Design the piece between a robot's last reducer and its tool.

- Tool side: ISO 9409-1-160-6-M10, so 200 mm across, six M10 on a 160 circle, a 100 mm recess 8 deep and a 10 mm pin hole. This face lies 26 mm in front of the reducer's output face.
- Reducer side: the output is 150 mm across, with twelve M10 threads, 17 deep, on a 125 circle. It stands 5 mm out of the fixed housing. Its bore holds oil, which a 42 × 7 mm press-in cap must keep in.
- A hose holder, 24 mm wide with a 200 mm bore, clamps round the outside from the output face forward.
- A 3 mm feeler comes from behind at 98 mm radius and must find a notch when the axis stands at zero. It then lies 150° anticlockwise from the pin hole, seen from the tool.
- Loads: 210 kg at the tool face and 1,500 N m peak about the axis.
- Tools are changed often, so threads and faces must last.
- 1,500 a year.

Threads that are used often and a face that must stay true call for steel. C45 bar is turned, drilled and blackened.

Twelve screws carry the torque by friction. They need 1,500 / 0.0625 / 0.15 = 160 kN together, or 13 kN each, which is easy for an M10. Their heads are 10 mm high and sit in 11 mm counterbores, so the tool face stays clear, and 15 mm of steel remains under them.

A 3 mm deep recess at the back centres the flange on the reducer's output. Round it runs a 204 mm collar. The 6 mm notch at 98 mm radius reaches out to 101, so a 200 mm edge would cut it open. The collar is also a shoulder for the hose holder.

Two M8 threads between the screws push the flange off, and hold it while the counterbores are milled.

The cap shuts only the bore. Oil could still creep across the reducer's face to the screw holes and the M8 threads, so this face gets a closed ring of anaerobic flange sealant at assembly, between the bore and the screws. It lets steel touch steel, so the tool face keeps its place. Even if it lowers the friction from 0.15 to 0.1, the screws need 1,500 / 0.0625 / 0.1 = 240 kN together, or 20 kN each, which an M10 still gives. The M8 threads break its bond when the flange comes off.

The part in CadQuery (millimetres):

```python
"""Tool flange."""

import math
import cadquery as cq

HAND_LENGTH = 230
LEAD_IN = 0.5
PILOT_DEPTH = 3
PITCH = {3: 0.5, 4: 0.7, 5: 0.8, 6: 1, 8: 1.25, 10: 1.5, 12: 1.75, 16: 2, 20: 2.5}
CLEAR = {3: 3.4, 4: 4.5, 5: 5.5, 6: 6.6, 8: 9, 10: 11, 12: 13.5, 16: 17.5}
HAND_GEAR = {"face": 33, "carrier": 150, "out_circle": 125, "out_screws": 12}
GAUGE_ANGLES = {"Main": 60, "A3": 100, "A4": 180, "A5": 247, "A6": 150}
A6_GAUGE_R = 98
A6_SEAT = 171
A6_FACE = A6_SEAT + HAND_GEAR["face"]
FLANGE_D, TOOL_CIRCLE, TOOL_RECESS, TOOL_RECESS_DEPTH, TOOL_PIN = 200, 160, 100, 8, 10  # ISO 9409-1-160-6-M10
FLANGE_COLLAR = 204  # behind the holder ring; it carries the A6 notch
FLANGE_THICK, FLANGE_SINK = HAND_LENGTH - A6_FACE, 11


def polar(r, angle):
    return r * math.cos(math.radians(angle)), r * math.sin(math.radians(angle))


def turn(profile):
    """Revolves a profile (radius, height) about Z."""
    return cq.Workplane("XZ").polyline(profile).close().revolve(360, (0, 0, 0), (0, 1, 0))


def ring(tool, circle, count, start):
    """Copies of a tool on a bolt circle."""
    return (
        cq.Workplane("XY")
        .polarArray(circle / 2, start, 360, count)
        .eachpoint(lambda place: tool.val().moved(place))
    )


def drill(d, depth):
    """A drilled hole with its point, down from the origin."""
    return turn([(0, 2), (d / 2, 2), (d / 2, -depth), (0, -depth - 0.3 * d)])


def tapped(m, length):
    """A drilled hole with its thread at the major diameter."""
    pitch = PITCH[m]
    thread = cq.Workplane("XY").workplane(offset=-length).circle(m / 2).extrude(length + 2)
    return drill(round(m - pitch + 0.01, 1), length + 3 * pitch).union(thread)


A6_NOTCH = polar(A6_GAUGE_R, GAUGE_ANGLES["A6"])
FLANGE_SINK_D = 18

# At assembly a ring of flange sealant goes on the face at 0, between the bore and the screws
collar_r, flange_r = FLANGE_COLLAR / 2, FLANGE_D / 2
pilot_r, bore_r, recess_r = HAND_GEAR["carrier"] / 2, 42 / 2, TOOL_RECESS / 2
recess_floor = FLANGE_THICK - TOOL_RECESS_DEPTH
flange = turn([
    (collar_r - LEAD_IN, -PILOT_DEPTH),
    (collar_r, -PILOT_DEPTH + LEAD_IN),
    (collar_r, -LEAD_IN),
    (collar_r - LEAD_IN, 0),
    (flange_r, 0),
    (flange_r, FLANGE_THICK - LEAD_IN),
    (flange_r - LEAD_IN, FLANGE_THICK),
    (recess_r + LEAD_IN, FLANGE_THICK),
    (recess_r, FLANGE_THICK - LEAD_IN),
    (recess_r, recess_floor),
    (bore_r + LEAD_IN, recess_floor),
    (bore_r, recess_floor - LEAD_IN),
    (bore_r, LEAD_IN),
    (bore_r + LEAD_IN, 0),
    (pilot_r, 0),
    (pilot_r, -PILOT_DEPTH + LEAD_IN),
    (pilot_r + LEAD_IN, -PILOT_DEPTH),
])

# Carrier screws: a bored seat with its lead-in, and a clearance hole through
sink_r, clear_r = FLANGE_SINK_D / 2, CLEAR[10] / 2
carrier_screw = turn([
    (0, FLANGE_THICK + 1),
    (sink_r + LEAD_IN, FLANGE_THICK + 1),
    (sink_r + LEAD_IN, FLANGE_THICK),
    (sink_r, FLANGE_THICK - LEAD_IN),
    (sink_r, FLANGE_THICK - FLANGE_SINK),
    (clear_r, FLANGE_THICK - FLANGE_SINK),
    (clear_r, -1),
    (0, -1),
])
flange = flange.cut(ring(carrier_screw, HAND_GEAR["out_circle"], HAND_GEAR["out_screws"], 0))

# Tool screws and pin
tool_screw = tapped(10, 15).translate((0, 0, FLANGE_THICK))
flange = flange.cut(ring(tool_screw, TOOL_CIRCLE, 6, 30))
flange = flange.cut(drill(TOOL_PIN, 14).translate((TOOL_CIRCLE / 2, 0, FLANGE_THICK)))

# Jacking holes, M8 right through
jacking_hole = cq.Workplane("XY").workplane(offset=-1).circle(8 / 2).extrude(FLANGE_THICK + 2)
flange = flange.cut(ring(jacking_hole, HAND_GEAR["out_circle"], 2, 75))

# A6 gauge notch, from behind
notch = drill(6, 0.5).rotate((0, 0, 0), (1, 0, 0), 180)
flange = flange.cut(notch.translate((*A6_NOTCH, -PILOT_DEPTH)))

result = flange
```
